An air cylinder is to swing on a machine lug, and this bracket joins the two. Zero is the cylinder's flat rear face, which has just two M6 threads, 40 mm apart, 10 mm deep. Users must be able to fit it with the pin at 45 degrees to the line of the threads, to either side. The screws are M6 x 14 with 10 mm heads.

The lug is 10 mm thick, has a 12 mm end radius and swings 90 degrees each way. A 9.93 mm pin passes through it and turns freely. Its retaining rings sit 20.2 mm apart and need flat faces.

Pin loads are 491 N toward the cylinder, 378 N away, and stop blows of an estimated 2.9 kN either way. Keep the pin within 30 mm of the cylinder and everything within 58 x 58 mm. It works indoors; 20,000 a year are wanted.

Two threads and two pin directions lead to a square base with four 6.6 mm holes on a 40 mm circle. Either diagonal pair meets the threads. The base is 40 mm square and 5 mm thick, so the screws reach 9 mm into the cylinder. A 2.9 kN pull at mid-span bends the section through the unused holes at about 180 MPa, to be tested.

The pin is 20 mm from the cylinder. The fork's floor lies 14 mm from the pin and clears the lug's end by 2 mm. The gap is 10.3 mm, and the ears measure 20 mm over their outer flats, which leaves 0.1 mm from each flat to its ring's groove. Each 4.85 mm ear bears on the pin at 30 MPa.

C10C forges cold, so a round 24 mm boss on a flange is pressed and the flange trimmed square. That wastes far less steel than milling a block. Base, fork and holes are then machined.

The part in OpenSCAD (millimetres):

```openscad
// Clevis.

$fn = 96;

EDGE = 0.3;  // broken edges
MOUNT_SPACING = 40;
BASE_SIDE = 40;
BASE_THICK = 5;
BASE_R = 6;
BOLT_HOLE = 6.6;  // ISO 273 medium clearance for M6
BOSS_D = 24;
BOSS_TOP = 30;
BOSS_CHAMFER = 4;
BOSS_ROOT_R = 0.8;
FORK_GAP = 10.3;  // for a 10 mm lug
FORK_WIDTH = 20;
FORK_FLOOR = 6;
PIN_HEIGHT = 20;
PIN_BORE = 10;
BOLT_SQUARE = MOUNT_SPACING / sqrt(2);  // either diagonal of the clevis meets the body's two threads
BOLT_HOLES = [for (p = [[1, 1], [-1, 1], [-1, -1], [1, -1]]) p * BOLT_SQUARE / 2];

eps = 0.01;

module base() {
    linear_extrude(BASE_THICK)
        offset(r = BASE_R)
            square(BASE_SIDE - 2 * BASE_R, center = true);
}

// Round boss with a chamfered top and a filleted root, sunk into the base
module boss() {
    r = BOSS_D / 2;
    root = [for (a = [270 : -5: 180])
        [r + BOSS_ROOT_R * (1 + cos(a)), BASE_THICK + BOSS_ROOT_R * (1 + sin(a))]];
    rotate_extrude()
        polygon(concat(
            [[0, BASE_THICK - 1], [r + BOSS_ROOT_R, BASE_THICK - 1]],
            root,
            [[r, BOSS_TOP - BOSS_CHAMFER], [r - BOSS_CHAMFER, BOSS_TOP], [0, BOSS_TOP]]
        ));
}

// Cutter for a through hole from z = 0 to z = length, with both rims broken
module through_hole(d, length) {
    r = d / 2;
    rotate_extrude()
        polygon([
            [0, -eps], [r + EDGE + eps, -eps], [r, EDGE],
            [r, length - EDGE], [r + EDGE + eps, length + eps], [0, length + eps]
        ]);
}

difference() {
    union() {
        base();
        boss();
    }

    // The gap between the ears, and the flats that the pin's rings bear on
    translate([0, 0, FORK_FLOOR])
        linear_extrude(BOSS_TOP) {
            difference() {
                square(BASE_SIDE, center = true);
                square([FORK_WIDTH, BASE_SIDE + 2 * eps], center = true);
            }
            square([FORK_GAP, BASE_SIDE], center = true);
        }

    for (p = BOLT_HOLES)
        translate(p)
            through_hole(BOLT_HOLE, BASE_THICK);

    translate([-FORK_WIDTH / 2, 0, PIN_HEIGHT])
        rotate([0, 90, 0])
            through_hole(PIN_BORE, FORK_WIDTH);
}
```
